Two motors wind the wires of a powered glove onto spools. This block holds the spools and leads the wires out. Ten a year.

Datum: the motor plate's face, midway between the spool axes, which lie 18 mm apart; x runs toward the outlet.
- Spools: 16 mm across, wire 0.5 mm. Slack wire must not leave the grooves. Wires leave 5.3 and 24.8 mm from the face, the nearer ones as two strands side by side.
- Far bearings: 10 mm outside, 3 wide, starting 27.9 mm in.
- Motor plate: dowels of 2.5 mm at x 12, ±15.5; M3 screws at x -9.5, 0 and x 12, ±9. The motor screws' heads, 3.8 mm across and 2 high, stand on the plate 6.5 mm either side of each spool axis. A sensor plate mounts opposite, 38 mm from the face, with screws at x 12, ±9 and holes for 3 mm pegs at x 12, ±15.5. Its potentiometers' nuts, 10 mm across flats and 3 high, face the block on the spool axes.
- Two release sleeves, 12 mm across, on the wires' lines. A 3 mm clip across both at x 106.5 holds up to 194 N each; when it's pulled, they slide in by at least 73 mm.
- Case: floor and lid 38 mm apart, outlet wall at x 102.5; M3 screws from below at x 11.5 and 93.5, 15 mm from the face, each through a spigot on the floor, 9 mm across and 1.6 high.
- Wound spools go in with wires attached.

Bores, long lanes and slanting wire slots all cross inside this block. Nylon powder printing needs no supports in them. Only the faces that need accuracy are then machined, from the motors' side in one set-up, so guards, bearing seats and dowel holes share their alignment.

The space between floor and lid is 38 mm high. A powder print can come out 0.3 mm over, and a block of 38 mm would then hold the lid open. So the block is 37.6 mm high, which leaves at least 0.1 mm.

The guards are bored to 16.5 mm. That leaves 0.25 mm round a spool, half a wire's thickness, so slack wire can't slip past the rims, except where a channel crosses them. The bearing seats are 9.98 mm, for a light press.

Each wire leaves through a slot 1.5 mm wide. A 1.5 mm channel runs from that slot to the motor's face, where the wire lies while its wound spool slides in. Left open, the channel has 1.5 mm over the groove's rim, three times the wire's thickness, and slack wire could leave the groove there. So a 1.2 mm steel pin fills each channel. The motor plate's designer is asked for a 1.2 mm hole over each, 8.75 mm from the spool's axis: at x 5.95, ±2.58 for the near grooves, and at x 7.67, ±13.20 for the far ones. Without these holes the pins can't go in, and the guards don't hold slack wire.

The pin has 0.15 mm to the spool and 0.15 mm to the channel's wall. Even if the channel lies 0.15 mm to one side, the widest way past the pin is under 0.4 mm, and the wire is 0.5 mm thick. A 0.8 mm pin, in a channel centred on the guard's edge, would let a wire past at 0.1 mm. A print can't hold either, so the channels are drilled into solid nylon from the motors' side, in the same set-up, before the guards are bored. The print therefore has no channels, and its guards are 14 mm. The program keeps it as "printed"; its result is the finished block. The pins are pushed in after the spools, 3 mm past the face for the near grooves and 23 mm for the far ones, and held in the plate with threadlocker.

Two tubes 15 mm across, joined by a web, guide the sleeves in 12.6 mm bores and give them 83 mm of travel. They end in a solid nose, whose slot takes the clip and its thrust. A gate round the slot guides the clip as it is pulled.

CAD program (FreeCAD, mm):

```python
"""Spool housing. Its bores are the guards that keep slack wire in the grooves.

The origin is the middle of the case's underside, with z up toward the lid. The brief's datum lies at (-42.5, 4.5, 21), and y runs from it into the block.
"""

import math
import FreeCAD as App
import Part
from FreeCAD import Vector

WIRE_D = 0.5
CASE_L = 120
CASE_H = 40
FLOOR = 2
SLIP = 0.3
M3_CLEAR = 3.4
INSERT_D, INSERT_L, INSERT_HOLE_L = 4, 4, 6.5
PANEL_Z = (CASE_H + FLOOR) / 2
SPOOL_GAP = 2.3
GROOVES = {"closing": (12, 1, 5), "opening": (10, 21, 24)}  # barrel diameter, from, to
NOSE_END = 25.5
END_PLAY = 0.1
MOTOR_SCREW_X = 6.5
MOTOR_HEAD = (3.8, 2)
SPOOL_X, SPOOL_OFFSET = -42.5, 9
SPOOL_Z = (PANEL_Z - SPOOL_OFFSET, PANEL_Z + SPOOL_OFFSET)
BLOCK_Y, BLOCK_FRONT, BLOCK_H = (4.5, 41), 16, CASE_H - FLOOR
LID_GAP = 0.4  # from the block's top to the lid
SPOOL_Y = BLOCK_Y[0] + SPOOL_GAP
BEARING_Y = SPOOL_Y + NOSE_END + END_PLAY
LINE_Y = {name: SPOOL_Y + (start + end) / 2 for name, (_, start, end) in GROOVES.items()}
GUARD_D, GUARD_L = 16.5, 27.7  # the guard is bored, to leave half a wire's thickness round the spool
WIRE_SLOT, CHANNEL_D = (1.5, 3.5), 1.5
CHANNEL_R = 8.75  # from the spool's axis to the channel's, and to that of the 1.2 mm pin which fills it
BEARING_D = 10
BEARING_W = 3
SHOULDER_D = 8.8
NUT_ROOM_D = 13
NUT_ROOM_L = 4.4
PRESS = 0.02
LANE_D, WEB_T, WEB_END, SLIT_END_X = 15, 1.5, 25, 20
NOSE_X, NOSE_R = (CASE_L / 2 - 5, CASE_L / 2 + 10), 9
NOSE_Y = (LINE_Y["closing"] + LINE_Y["opening"]) / 2
BLOCK_SCREWS = [(x, NOSE_Y) for x in (SPOOL_X + 11.5, NOSE_X[0] - 4)]
FOOT_D, SPIGOT_H = 9, 1.6
PLATE_T = 2
PLATE_SCREWS, PEG_AT = [(-9.5, 0), (12, -9), (12, 9)], [(12, -15.5), (12, 15.5)]
PEG_D, DOWEL_D, DOWEL_L = 3, 2.5, 6
POT_PLATE_T = 0.5
POT_PAD_X = 8
POT_PAD_H = PLATE_T - POT_PLATE_T
SLEEVE_D = 12
SLEEVE_GROOVE_Z = 7
RELEASE_X = CASE_L / 2 + 4
RELEASE_T = 3
RELEASE_PLAY = 0.2
RELEASE_TIP = 6
RELEASE_W = 15
SLEEVE_X = RELEASE_X - SLEEVE_GROOVE_Z - RELEASE_PLAY
FORK_PITCH = LINE_Y["opening"] - LINE_Y["closing"]
GATE_REACH, GATE_WALL = 11, 2  # a gate on the nose guides the clip, which is pulled out toward -z
X, Y, Z = Vector(1, 0, 0), Vector(0, 1, 0), Vector(0, 0, 1)


def insert_hole(at, inward, depth=INSERT_HOLE_L):
    """The bore for a heat-set M3 insert and the screw's tip."""
    tip = Part.makeCylinder(M3_CLEAR / 2, depth - INSERT_L, at + inward * INSERT_L, inward)
    return Part.makeCylinder(INSERT_D / 2, INSERT_L, at, inward).fuse(tip)


def countersunk_hole(radius, sink, depth, at, inward):
    """A bore whose mouth is widened by sink all round, at 90 degrees."""
    cone = Part.makeCone(radius + sink, 0, radius + sink, at, inward)
    return Part.makeCylinder(radius, depth, at, inward).fuse(cone)


def slot(start, end, radius, along):
    """A round-ended bar between two centres, extruded."""
    way = (end - start).normalize()
    side = along.cross(way).normalize() * radius
    tip = way * radius
    outline = [
        Part.LineSegment(start - side, end - side),
        Part.Arc(end - side, end + tip, end + side),
        Part.LineSegment(end + side, start + side),
        Part.Arc(start + side, start - tip, start - side),
    ]
    return Part.Face(Part.Wire([e.toShape() for e in outline])).extrude(along)


def block_face(side, x, z, inset=0):
    """A point on the housing's motor face (0) or potentiometer face (1), from the middle between the spools."""
    way = 2 * side - 1
    return Vector(SPOOL_X + x, BLOCK_Y[side] - way * inset, PANEL_Z + z)


def wire_run(line, k):
    """Where a wire leaves its barrel, with x along it. Closing wires leave the spools' inner sides, opening wires the outer."""
    out, side, radius = 2 * k - 1, -1 if line == "closing" else 1, (GROOVES[line][0] + WIRE_D) / 2
    slope = math.atan((SPOOL_OFFSET + side * radius) / (SLEEVE_X - SPOOL_X))
    start = Vector(SPOOL_X + side * radius * math.sin(slope), LINE_Y[line], SPOOL_Z[k] + out * side * radius * math.cos(slope))
    return App.Placement(start, App.Rotation(Y, math.degrees(out * slope)))


SPOOL_AXES = [(0, -SPOOL_OFFSET), (0, SPOOL_OFFSET)]


def peg(at):
    pin = Part.makeCylinder(PEG_D / 2, PLATE_T, at, Y)
    return pin.makeChamfer(0.4, [e for e in pin.Edges if e.BoundBox.YMin > at.y + PLATE_T / 2])


front, guard_wall = SPOOL_X + BLOCK_FRONT, BLOCK_H / 2 - SPOOL_OFFSET
half = BLOCK_H / 2
crease = block_face(0, -math.sqrt(guard_wall ** 2 - SPOOL_OFFSET ** 2), 0)  # where the two guards' walls meet
outline = [
    Part.LineSegment(block_face(0, 0, -half), block_face(0, BLOCK_FRONT, -half)),
    Part.LineSegment(block_face(0, BLOCK_FRONT, -half), block_face(0, BLOCK_FRONT, half)),
    Part.LineSegment(block_face(0, BLOCK_FRONT, half), block_face(0, 0, half)),
    Part.Arc(block_face(0, 0, half), block_face(0, -guard_wall, SPOOL_OFFSET), crease),
    Part.Arc(crease, block_face(0, -guard_wall, -SPOOL_OFFSET), block_face(0, 0, -half)),
]
block = Part.Face(Part.Wire([e.toShape() for e in outline])).extrude(Y * (BLOCK_Y[1] - BLOCK_Y[0]))
# the boss of the motor plate's rear screw
boss = slot(block_face(0, *PLATE_SCREWS[0]), block_face(0, 0, 0), INSERT_D, Y * (2 * INSERT_L))
# the pad from which the potentiometers' plate stands free
pad = Part.makeBox(BLOCK_FRONT - POT_PAD_X, POT_PAD_H, BLOCK_H, block_face(1, POT_PAD_X, -half))
block = block.fuse([boss, pad]).removeSplitter()
# the top lies lower than the lid, for a print that comes out high
block = block.cut(Part.makeBox(4 * BLOCK_FRONT, 2 * BLOCK_H, 2 * LID_GAP, Vector(SPOOL_X - 2 * BLOCK_FRONT, NOSE_Y - BLOCK_H, CASE_H - LID_GAP)))

# the lanes bear the sleeves' thrust, and guide them
lanes = [Part.makeCylinder(LANE_D / 2, NOSE_X[0] - front, Vector(front, y, PANEL_Z), X) for y in LINE_Y.values()]
web = Part.makeBox(WEB_END - front, FORK_PITCH, WEB_T, Vector(front, LINE_Y["closing"], PANEL_Z - WEB_T / 2))
nose = slot(Vector(NOSE_X[0], LINE_Y["closing"], PANEL_Z), Vector(NOSE_X[0], LINE_Y["opening"], PANEL_Z), NOSE_R, X * (NOSE_X[1] - NOSE_X[0]))
gate_w = FORK_PITCH + RELEASE_W + 2 * GATE_WALL
gate = Part.makeBox(
    NOSE_X[1] - RELEASE_X + GATE_WALL, gate_w, GATE_REACH + NOSE_R + SLIP,
    Vector(RELEASE_X - GATE_WALL, NOSE_Y - gate_w / 2, PANEL_Z - GATE_REACH))
gate = gate.makeFillet(GATE_WALL / 2, [e for e in gate.Edges if e.BoundBox.XLength > 1])
foot = Part.makeCylinder(FOOT_D / 2, PANEL_Z - FLOOR - SPIGOT_H, Vector(*BLOCK_SCREWS[1], FLOOR + SPIGOT_H))
pegs = [peg(block_face(1, x, z, -POT_PAD_H)) for x, z in PEG_AT]
block = block.fuse(lanes + [web]).removeSplitter()
block = block.fuse([nose]).fuse([gate]).fuse([foot]).fuse(pegs).removeSplitter()

block = block.cut(Part.makeCone(FOOT_D / 2 + 2 * SLIP, FOOT_D / 2, SPIGOT_H, Vector(*BLOCK_SCREWS[0], FLOOR)))
block = block.cut([insert_hole(Vector(x, y, FLOOR + SPIGOT_H), Z, INSERT_L + 1.5) for x, y in BLOCK_SCREWS])

for x, z in SPOOL_AXES:
    # room for the motor screws' heads
    block = block.cut(slot(
        block_face(0, x - MOTOR_SCREW_X, z), block_face(0, x + MOTOR_SCREW_X, z),
        MOTOR_HEAD[0] / 2 + 2 * SLIP, Y * (MOTOR_HEAD[1] + SLIP)))
    block = block.cut(Part.makeCylinder(NUT_ROOM_D / 2, NUT_ROOM_L, block_face(1, x, z), -Y))
    block = block.cut(Part.makeCylinder(SHOULDER_D / 2, NUT_ROOM_L + BEARING_W, block_face(1, x, z), -Y))
block = block.cut([insert_hole(block_face(0, x, z), Y, INSERT_L + 1) for x, z in PLATE_SCREWS])
block = block.cut([insert_hole(block_face(1, x, z, -POT_PAD_H), -Y) for x, z in PLATE_SCREWS[1:]])

for line in GROOVES:  # each wire's slot, and the sleeves' bores
    for k in range(2):
        wire_slot = Part.makeBox(BLOCK_FRONT + 1, WIRE_SLOT[1], WIRE_SLOT[0], Vector(0, -WIRE_SLOT[1] / 2, -WIRE_SLOT[0] / 2))
        block = block.cut(wire_slot.transformed(wire_run(line, k).toMatrix()))
    block = block.cut(countersunk_hole(SLEEVE_D / 2 + SLIP, 0.5, NOSE_X[1] - front, Vector(NOSE_X[1], LINE_Y[line], PANEL_Z), -X))
# the opening wires come into their lane from above and below
block = block.cut(Part.makeBox(SLIT_END_X - front, WIRE_SLOT[1], BLOCK_H, Vector(front, LINE_Y["opening"] - WIRE_SLOT[1] / 2, FLOOR)))
# the clip's slot
clip_w = FORK_PITCH + RELEASE_W + 2 * SLIP
block = block.cut(Part.makeBox(
    RELEASE_T + SLIP, clip_w, GATE_REACH + RELEASE_TIP + 1,
    Vector(RELEASE_X, NOSE_Y - clip_w / 2, PANEL_Z - GATE_REACH)))

# what follows is machined from the motors' side, in one set-up

for line, (barrel, _, _) in GROOVES.items():  # the channel in which each wire lies while the wound spool goes in
    for k in range(2):
        middle = wire_run(line, k).multVec(X * (CHANNEL_R ** 2 - ((barrel + WIRE_D) / 2) ** 2) ** 0.5)
        block = block.cut(Part.makeCylinder(CHANNEL_D / 2, LINE_Y[line] - BLOCK_Y[0], Vector(middle.x, BLOCK_Y[0], middle.z), Y))
for x, z in SPOOL_AXES:
    block = block.cut(countersunk_hole(GUARD_D / 2, 0.3, GUARD_L, block_face(0, x, z), Y))
    block = block.cut(Part.makeCylinder((BEARING_D - PRESS) / 2, BEARING_Y + BEARING_W - BLOCK_Y[0], block_face(0, x, z), Y))
    # the bearing's lead-in
    block = block.cut(Part.makeCone(BEARING_D / 2 + 0.3, BEARING_D / 2 - 0.1, 0.4, block_face(0, x, z, GUARD_L), Y))
for x, z in PEG_AT:
    block = block.cut(Part.makeCylinder((DOWEL_D - PRESS) / 2, DOWEL_L - PLATE_T + 0.4, block_face(0, x, z), Y))
    block = block.cut(Part.makeCylinder(DOWEL_D / 2 - 0.1, DOWEL_L - PLATE_T + 1, block_face(0, x, z), Y))

result = block.removeSplitter()
Part.show(result)
```
